On the side of our rail robot where a bin leaves no room for a motor behind the wheel, the motor has to go inside it. Please design that wheel; we use 2,000 a year.

All distances are outward from the mounting plate. A fixed axle carries a double-row bearing, 20 x 32 x 10 mm, between 3 and 13 mm. The stator is 113 mm across, has a 42 mm bore and ends at 12 mm; the axle's flange behind it ends at 1.5 mm. Round it turns a magnet ring, 124 mm outside, from 3 to 13 mm, which the wheel must hold. A fixed cap, 31 mm across, covers the axle's end and finishes level with the wheel's face at 16 mm.

The tread is 140 mm outside and 3 mm thick, moulded on between 2 and 15 mm. The rail's flank touches the wheel's outer face. Load is 650 N, with 150 N sideways at the rail, torque 3.5 N m at peak, and cardboard dust is everywhere.

Stator, magnets and bearing fill nearly all the depth, which leaves 3 mm for a web between 13 and 16 mm. It clears the stator by 1 mm and closes the motor on its outer side. On the inner side the rim runs 1.5 mm clear of the plate, and dust can get in there, so the motor is to be blown out at each service.

I turn the wheel from 6061-T6. The bearing seat opens outward and the 124 mm magnet seat inward, so the wheel is clamped twice; the second time it is held by its finished bearing seat, so that the two run true to each other. The rim between magnets and tread is 5 mm thick. Two grooves of 2.5 x 1.2 mm key the tread, and the rim stands 1 mm beyond it to take the rail's flank.

The hub is 40 mm outside, a 4 mm wall round the bearing. The outer ring turns under its load, so its seat must be tight. A seat 0.01 mm under the ring's 32 mm would be too little: the ring may itself be 0.011 mm under size, and aluminium outgrows it by 0.01 mm when the wheel warms by 26 degrees. So I bore the seat to N6, 31.972 to 31.988 mm, and draw it at the middle, 31.98 mm. The largest seat grips the smallest ring by only 0.001 mm, and loses that when warm, so the ring is also bonded in with retaining compound. A 28 mm lip stops the ring on the inside, and a groove at 13 mm takes a retaining ring on the outside. The cap then stands still in the same bore with 0.5 mm all round. The bearing's middle is only 0.5 mm from the tread's, so the upright load hardly tilts it. The side load does, with 150 N x 70 mm = 10.5 N m on its two rows of balls; that is to be tested.

The model, in build123d:

```python
"""Slim wheel."""

import math
from build123d import *

WHEEL_D, TYRE, WHEEL_IN, WHEEL_OUT = 140, 3, 1.5, 16
RIM_D = WHEEL_D - 2 * TYRE
TYRE_Z = (WHEEL_IN + 0.5, WHEEL_OUT - 1)
TYRE_KEY, TYRE_KEY_PITCH = (2.5, 1.2), 6.5  # width and depth of the rim's two grooves, which the tread fills
RIM_BORE = 124
HUB_D = 40
HUB_IN = 2
HUB_OUT = 13
CAP_RECESS_D = 32
CLIP_GROOVE_D, CLIP_GROOVE = 33.7, 1.3  # for a spiral ring without lugs, in a DIN 472 groove
BEARING_GRIP = 0.02  # to the middle of N6, 31.972 to 31.988; the ring is also bonded in


def barrel(d, z0, z1, at=((0, 0),), mode=Mode.ADD, on=Location()):
    with Locations(*(on * Pos(x, y, (z0 + z1) / 2) for x, y in at)):
        Cylinder(d / 2, abs(z1 - z0), mode=mode)


def chamfered(points):
    """An outline in which each (u, v, c) has become a chamfer of c."""
    out = []
    for k, p in enumerate(points):
        if len(p) == 2:
            out.append(p)
            continue
        for q in (points[k - 1], points[(k + 1) % len(points)]):
            share = p[2] / math.dist(p[:2], q[:2])
            out.append((p[0] + (q[0] - p[0]) * share, p[1] + (q[1] - p[1]) * share))
    return out


def half_section(points):
    """The sketch of a turned piece: (radius, z) or (radius, z, chamfer)."""
    with BuildSketch(Plane.XZ) as sketch:
        Polygon(*chamfered(points), align=None)
    return sketch.sketch


def turned(points):
    with BuildPart() as part:
        revolve(half_section(points), Axis.Z)
    return part.part


def tube(outer, inner, z0, z1):
    return turned([(inner / 2, z0), (outer / 2, z0), (outer / 2, z1), (inner / 2, z1)])


def across(size, less=0.0, about=0.0):
    return about - size / 2 + less, about + size / 2 - less


def wheel_section(hub_in, recess_d, *bore):
    return [(HUB_D / 2, hub_in, 0.5), (HUB_D / 2, HUB_OUT), (RIM_BORE / 2, HUB_OUT), (RIM_BORE / 2, WHEEL_IN, 0.5), (RIM_D / 2, WHEEL_IN, 0.5), (RIM_D / 2, WHEEL_OUT, 0.5), (recess_d / 2, WHEEL_OUT, 0.5), *bore]


SLIM_BEARING_Z = HUB_OUT - 10
SLIM_SEAT_D = CAP_RECESS_D - BEARING_GRIP
SLIM_LIP_D = 28
SLIM_WHEEL = wheel_section(HUB_IN, SLIM_SEAT_D, (SLIM_SEAT_D / 2, SLIM_BEARING_Z), (SLIM_LIP_D / 2, SLIM_BEARING_Z), (SLIM_LIP_D / 2, HUB_IN))
TYRE_KEY_D, TYRE_KEYS = RIM_D - 2 * TYRE_KEY[1], [across(TYRE_KEY[0], about=z) for z in across(TYRE_KEY_PITCH, about=sum(TYRE_Z) / 2)]


def tyre_keys(mode):
    add([tube(WHEEL_D - TYRE, TYRE_KEY_D, *zs) for zs in TYRE_KEYS], mode=mode)


with BuildPart() as wheel:
    revolve(half_section(SLIM_WHEEL), Axis.Z)
    tyre_keys(Mode.SUBTRACT)
    barrel(CLIP_GROOVE_D, HUB_OUT, HUB_OUT + CLIP_GROOVE, mode=Mode.SUBTRACT)

result = wheel.part
```
